Eight screws clamp a thin steel cup to the output of a reducer, and friction under them carries the torque. This piece lies between the screw heads and the cup's floor.

- Cup boss: 44 across and 3 thick. Outside it the floor is only 0.4 thick and flexes at every turn of the input.
- Output pilot: 19.99 across, standing 2.5 above the cup's floor.
- Eight M6 x 14 screws on a 34 circle, heads 10 across, 15 kN each. They must enter the output by at least 7.
- Four 4 mm dowels on a 27 circle, halfway between screws, standing 1 above the floor.
- Runs in grease; 3,000 a year.

Each head presses with 15 kN on an annulus of 38 mm², or about 400 MPa. That is above the yield point of mild steel, so I use tempered 42CrMo4 bar. The bore and the clamping face are turned in one chucking, which keeps them square, and the holes are drilled and countersunk after.

At 3 thick the plate spreads the load between the heads and still leaves the screws 8 mm of thread. It is 44 across to match the boss, so the whole joint is pressed and nothing rests on the flexing floor. The rim on that side is rounded at R0.5, so no sharp edge faces it.

The bore is 20.1, located by the pilot. The dowel holes are 4.2, so the pins only clock the plate and don't fight the pilot.

The screw holes have a 90° countersink to 7.2 across on the heads' side. The fillet under an M6 head may be up to 6.8 across, so in a sharp-edged 6.4 hole it could ride on the edge by 0.2 all round, and the head then wouldn't sit flat. The other 0.4 across is for a screw that stands 0.2 off centre in its hole. That leaves each head the 38 mm² above, and the tempered bar bears the 400 MPa easily.

CAD program (CadQuery, mm):

```python
"""Clamp plate. Spreads the screws' load on the cup's boss; the output ring's pilot centres it, and the dowels clock it.

The cup's floor is at z = -27.5 (FLOOR_Z), and +Z points from there to the screw heads.
"""

import cadquery as cq

EDGE = 0.3  # broken edges and small lead-ins
LEAD_IN = 0.5
HUB_END_Z = 6.5
BOSS_D = 44
BOSS_T = 3
BOSS_Z = HUB_END_Z - 37
FLOOR_Z = BOSS_Z + BOSS_T
BOSS_BORE = 20  # H6, on the output ring's pilot
CUP_PCD = 34
CUP_SCREWS = 8
CUP_SCREW_ANGLE = 180 / CUP_SCREWS  # puts each dowel halfway between two screws
CUP_HOLE_D = 6.4  # ISO 273 fine
CUP_SINK_D = 7.2  # clears the fillet under a head, up to 6.8 across, with the screw 0.2 off centre
DOWELS = 4
DOWEL_PCD = 27
DOWEL_D = 4
CLAMP_T = 3
CLAMP_BORE = BOSS_BORE + 0.1
CLAMP_DOWEL_HOLE_D = DOWEL_D + 0.2


plate = (
    cq.Workplane("XZ")
    .moveTo(CLAMP_BORE / 2 + EDGE, FLOOR_Z)
    .lineTo(BOSS_D / 2 - LEAD_IN, FLOOR_Z)
    .tangentArcPoint((LEAD_IN, LEAD_IN))  # toward the flexing floor
    .lineTo(BOSS_D / 2, FLOOR_Z + CLAMP_T - EDGE)
    .lineTo(BOSS_D / 2 - EDGE, FLOOR_Z + CLAMP_T)
    .lineTo(CLAMP_BORE / 2, FLOOR_Z + CLAMP_T)
    .lineTo(CLAMP_BORE / 2, FLOOR_Z + EDGE)
    .close()
    .revolve(360, (0, 0), (0, 1))
)
plate = (
    plate.faces(">Z")  # the heads' side
    .workplane(origin=(0, 0, 0))
    .polarArray(CUP_PCD / 2, CUP_SCREW_ANGLE, 360, CUP_SCREWS)
    .cskHole(CUP_HOLE_D, CUP_SINK_D, 90)
    .faces(">Z")
    .workplane(origin=(0, 0, 0))
    .polarArray(DOWEL_PCD / 2, 0, 360, DOWELS)
    .hole(CLAMP_DOWEL_HOLE_D)
)

result = plate
```
